A worn computer gives off 6 W in a printed case, and a sensor lead plugs in from the front. Design the lid; a single one is wanted. Positions count from the middle of the case, with y up as it is worn.

- Case: 76 × 94 mm, corners rounded 4.5 mm, with holes for 2.9 mm thread-forming screws at x = ±33.5, y = ±42.5.
- The lead's plug stands at x = −12, y = −12 and needs a way of 9 × 15 mm, long in y.
- The lead is 3 mm thick and runs down over the lid from there. It goes on to the wearer's hand, so it gets tugged, and the tug must not reach the plug.
- Warm air has to get out at the front.

Every feature here is a hole in a flat plate, so the lid is cut by laser from 3 mm acrylic sheet, to the outline of the case. Four holes of 3.4 mm clear the screws.

The plug passes through a 9 × 15 mm opening with rounded corners, since a sharp inside corner is where acrylic starts to crack. The lead can thus be unplugged with the lid in place.

Below it, at y = −40, two 3 mm holes stand 7 mm apart, one on each side of the lead. A cable tie through them straps the lead to the lid 28 mm from the plug, and takes the tug.

Four slots of 40 × 3 mm in the upper half let out the warm air, which rises there when the wearer stands. They open about 470 mm², and 4 mm of sheet is left between them.

CAD program (CadQuery, mm):

```python
"""Computer lid."""

import cadquery as cq

LID = 3
POST_IN = 4.5
CLEAR_D = 3.4
CASE = (76, 94, 33)
PI_HOLES_Y = 10
GLOVE_HEADER = (-12, -22)
TIE_Y = -40
TIE_SPAN = 7


def corners(width, length):
    return [(x * width / 2, y * length / 2) for x in (-1, 1) for y in (-1, 1)]


def posts(width, length):
    return corners(width - 2 * POST_IN, length - 2 * POST_IN)


def rounded_plate(width, length, radius):
    return cq.Workplane("XY").rect(width, length).extrude(LID).edges("|Z").fillet(radius)


lid = (
    rounded_plate(*CASE[:2], POST_IN)
    .faces(">Z")
    .workplane(origin=(0, 0, LID))
    .pushPoints(posts(*CASE[:2]))
    .hole(CLEAR_D)
)

# passes the sensor lead's plug
lid = lid.cut(
    rounded_plate(9, 15, 2).translate((GLOVE_HEADER[0], GLOVE_HEADER[1] + PI_HOLES_Y, 0))
)

# for the tie that relieves its lead
lid = (
    lid.faces(">Z")
    .workplane(origin=(GLOVE_HEADER[0], TIE_Y, LID))
    .rarray(TIE_SPAN, 1, 2, 1)
    .hole(2 * 1.5)
)

lid = (
    lid.faces(">Z")
    .workplane(origin=(0, 22, LID))
    .rarray(1, 7, 1, 4)
    .slot2D(40, 3)
    .cutThruAll()
)

result = lid
```
